Job: the last gear of a mower's wheel drive, which turns the axle.

Measure along the axle from the inner bearing's face, away from the wheel. The bearing's inner ring is 17.1 mm across; its outer ring and housing lie flush with it and stand still. A retaining clip on the axle begins at 12.3 mm.

The axle is 12 mm round with two flats 9.6 mm apart, over the whole of that length. The gear must slide on by hand.

Its mate is a case-hardened pinion with 13 teeth, module 1, 20 degrees, profile shift +0.3, at 28 mm centres. Those teeth run from 1.5 to 16.5 mm. The gear has 43 teeth.

It carries 4 N m in normal work and 7.4 N m at peak, at 48 rpm in grease for life, with frequent reversals. Two per mower make 40,000 a year.

Tooth contact decides this gear. At 7.4 N m the force is 7,400 / 21.5 = 344 N. On a 10 mm face against a 13-tooth pinion it gives a contact pressure of nearly 900 MPa, too much for soft sintered steel. The gear is therefore pressed, sintered, quenched and tempered to 55 HRC.

A collar 2 mm high and 16.6 mm across rests on the bearing's turning inner ring. It holds the teeth clear of the housing. Teeth and collar take up 12 mm, which leaves 0.3 mm to the clip.

The bore has the axle's two flats with 0.12 mm of play, so that it still slides on after the quench. The corners beside the flats have a 0.5 mm radius, because a sharp corner could start a crack in hardened steel. The teeth's profile shift of -0.3 matches the pinion's.

The corners at the tooth roots have a 0.3 mm radius. A pressed gear copies its die, and these corners bend under load with every turn, so a crack could start in sharp ones too. The rounding ends 0.25 mm above the root, and the pinion touches the flanks only from 0.8 mm up. The pinion's tips stay 0.25 mm above the root and clear it.

CAD program (CadQuery, mm):

```python
"""Output gear. Its z runs along the axle toward the wheel, and the inner bearing's face is z = -18."""

import math
import cadquery as cq

BACKLASH = 0.12
SHIFT = 0.3
ROOT_R = 0.3  # the radius of the corners at the tooth roots, so that they start no crack
STAGES = [(1, 10, 46), (1, 12, 44), (1, 13, 43)]  # module, pinion, wheel, from the motor outward
AXLE_D = 12
AXLE_FLATS = 9.6
GEAR_FLAT = -18


def polar(radius, degrees):
    return radius * math.cos(math.radians(degrees)), radius * math.sin(math.radians(degrees))


def gear_outline(module, teeth, shift):
    """Involute teeth of 20 degrees, the first along x."""
    pitch, angle = module * teeth / 2, math.radians(20)
    base, tip, root = pitch * math.cos(angle), pitch + module * (1 + shift), pitch - module * (1.25 - shift)
    foot = max(base, root)
    middle = 0.55 * foot + 0.45 * tip

    def flank(radius, k, way):
        a = math.acos(base / max(radius, base))
        half = (math.pi / 2 + 2 * shift * math.tan(angle) - BACKLASH / 2 / module) / teeth + math.tan(angle) - angle - math.tan(a) + a
        return cq.Vector(*polar(radius, 360 * k / teeth + way * math.degrees(half)))

    def rounding(k, way):
        """Where a root's corner leaves the gap's floor for the involute's foot, which lies lower here than the radius is large."""
        corner, end = flank(root, k, way), flank(foot, k, way)
        along = (flank(root, k + way, -way) - corner).normalized()
        rise = (end - corner).cross(along).Length
        return corner + along * ((end - corner).dot(along) + math.sqrt(rise * (2 * ROOT_R - rise)))

    start = rounding(0, -1)
    outline = cq.Workplane("XY").moveTo(start.x, start.y)
    for k in range(teeth):
        across, after = flank(tip, k, 1), rounding(k + 1, -1)
        outline = (
            outline.radiusArc(flank(foot, k, -1), ROOT_R)
            .threePointArc(flank(middle, k, -1), flank(tip, k, -1))
            .lineTo(across.x, across.y)
            .threePointArc(flank(middle, k, 1), flank(foot, k, 1))
            .radiusArc(rounding(k, 1), ROOT_R)
        )
        if k < teeth - 1:
            outline = outline.lineTo(after.x, after.y)
    return outline.close()


OUTPUT_Z = (-30, -20, GEAR_FLAT)


def output_bore(z0, z1):
    """It slides on the axle's flats after the quench, and its corners are round, so that they start no crack."""
    r, y = (AXLE_D + 0.12) / 2, (AXLE_FLATS + 0.12) / 2
    x = math.sqrt(r**2 - y**2)
    return (
        cq.Workplane("XY", origin=(0, 0, z0))
        .moveTo(-x, -y)
        .lineTo(x, -y)
        .threePointArc((r, 0), (x, y))
        .lineTo(-x, y)
        .threePointArc((-r, 0), (-x, -y))
        .close()
        .extrude(z1 - z0)
        .edges("|Z")
        .fillet(0.5)
    )


z0, z1, z2 = OUTPUT_Z
module, _, large = STAGES[2]
hub = cq.Workplane("XY", origin=(0, 0, z1)).circle(16.6 / 2).extrude(z2 - z1)
gear = (
    gear_outline(module, large, -SHIFT)
    .extrude(z1 - z0)
    .translate((0, 0, z0))
    .union(hub)
    .cut(output_bore(-40, 0))
)

result = gear
```
